- Spring contact that presses on the end of a fuse tube's cap and carries up to 200 A, some of it shared with side jaws.
- Datum: where the closed cap's axis crosses the contact plane; x away from the cap, z up.
- The cap ends in a dome of 12 mm radius whose tip lies at x 1.6. It swings in from above and must then stay centred.
- A copper strap at x 25 takes the current. It has M8 bolts at z −85 and −107.
- A coil spring, 14 mm inside and 18 mm outside, pushes on the axis with 95 N from a hood at x 27. It needs centring.
- The cap should feel about 120 N. Cable pull may draw it back 3 mm, and contact must follow.
- A lineman pulls the tube open with a stick, 200 N at most.
- Salt air, no greasing. 3,000 a year.

One pressed dimple does two jobs. On the cap's side it is a recess 12 mm wide and 2 mm deep; on the other a boss that centres the coil spring with 1 mm of play all round.

The dome rests on the recess's rim, where its surface slopes 30°. With 11° of friction, 120 N × tan 41° = 104 N sideways draws the cap out. That holds it against shaking and leaves part of the 200 N for the jaws. The dome's tip stays 0.4 mm off the floor, so the closed cap bears on the rim.

The leaf is phosphor bronze, 34 × 2 mm, cut, dimpled and bent at radii of 4 mm. It has 68 mm² above the bolts, or 2.9 A/mm² if it carried all 200 A. The coil gives 95 N and the leaf's own spring the rest.

Above the recess the strip leans back 27 mm over its last 31 mm. The cap meets this ramp first and pushes the leaf aside. All of it is silvered.

CAD program (FreeCAD, mm):

```python
"""Contact leaf, drawn about the datum but with x toward the cap, so the brief's x values change sign here."""

import math

import FreeCAD as App
import Part
from FreeCAD import Vector

M8_HOLE = 9
ARM_T = 6
STRAP_T = 3
ARM_X = 400
BAR_T = ARM_T + STRAP_T
HOOD_BOLT_Z = (549, 571)
TUBE_Z = 656
SPRING_T, SPRING_R = 2, 4
LEAF_X, LEAF_W, LEAF_FOOT, LEAF_KNEES, LEAF_TIP, LEAF_TIP_R = -384, 34, 538, (590, 632, 671), (-411, 702), 9
DIMPLE_D, DIMPLE_H = 8, 2  # seats the cap and centres the backing spring
HOOD_X = -(ARM_X + BAR_T + SPRING_T)


def outline(*corners):
    """A face in the XZ plane through corners (point, radius)."""
    bends = []
    for i, (p, r) in enumerate(corners):
        if not r:
            bends.append([p])
            continue
        a = (corners[i - 1][0] - p).normalize()
        b = (corners[(i + 1) % len(corners)][0] - p).normalize()
        half = a.getAngle(b) / 2
        middle = p + (a + b).normalize() * (r / math.sin(half) - r)
        bends.append([p + a * (r / math.tan(half)), middle, p + b * (r / math.tan(half))])
    edges = []
    for bend, following in zip(bends, bends[1:] + bends[:1]):
        if len(bend) == 3:
            edges.append(Part.Arc(*bend).toShape())
        edges.append(Part.LineSegment(bend[-1], following[0]).toShape())
    return Part.Face(Part.Wire(edges))


def beside(line, distance):
    """The polyline that runs at this distance on the left of line."""
    along = [(b - a).normalize() for a, b in zip(line, line[1:])]
    left = [Vector(-d.z, 0, d.x) for d in along]
    return [p + (a + b) * (distance / (1 + a.dot(b))) for p, a, b in zip(line, left[:1] + left, left + left[-1:])]


def strip(line, t, *radii):
    """Section of a bent strip that lies on the left of line, with the inner radius of each bend."""
    near, far = [(p, 0) for p in line], [(p, 0) for p in beside(line, t)]
    for i, r in enumerate(radii, 1):
        a, b = line[i] - line[i - 1], line[i + 1] - line[i]
        left = a.x * b.z - a.z * b.x > 0
        near[i], far[i] = (near[i][0], r + t * left), (far[i][0], r + t * (not left))
    return outline(*near, *far[::-1])


def dimple(t, place, direction):
    """The raised cone and the hollow under it; place lies on the raised side of the sheet."""
    return [
        Part.makeCone(DIMPLE_D / 2 + DIMPLE_H, DIMPLE_D / 2, DIMPLE_H, p, direction)
        for p in (place, place - direction * t)
    ]


foot = HOOD_X + SPRING_T
line = [(foot, LEAF_FOOT), *zip((foot, LEAF_X, LEAF_X), LEAF_KNEES), LEAF_TIP]
raised, hollow = dimple(SPRING_T, Vector(-SPRING_T, 0, 0), Vector(-1, 0, 0))

section = strip([Vector(x - LEAF_X, 0, z - TUBE_Z) for x, z in line], SPRING_T, *[SPRING_R] * 3)
leaf = section.translated(Vector(0, -LEAF_W / 2, 0)).extrude(Vector(0, LEAF_W, 0))
tip_edges = [e for e in leaf.Edges if e.Length < 2 * SPRING_T and e.CenterOfMass.z > LEAF_TIP[1] - TUBE_Z - SPRING_T]
leaf = leaf.makeFillet(LEAF_TIP_R, tip_edges)
leaf = leaf.fuse(raised).removeSplitter()
leaf = leaf.cut(hollow)
for z in HOOD_BOLT_Z:
    start = Vector(foot - LEAF_X - 2 * SPRING_T, 0, z - TUBE_Z)
    leaf = leaf.cut(Part.makeCylinder(M8_HOLE / 2, 4 * SPRING_T, start, Vector(1, 0, 0)))

result = leaf
Part.show(result)
```
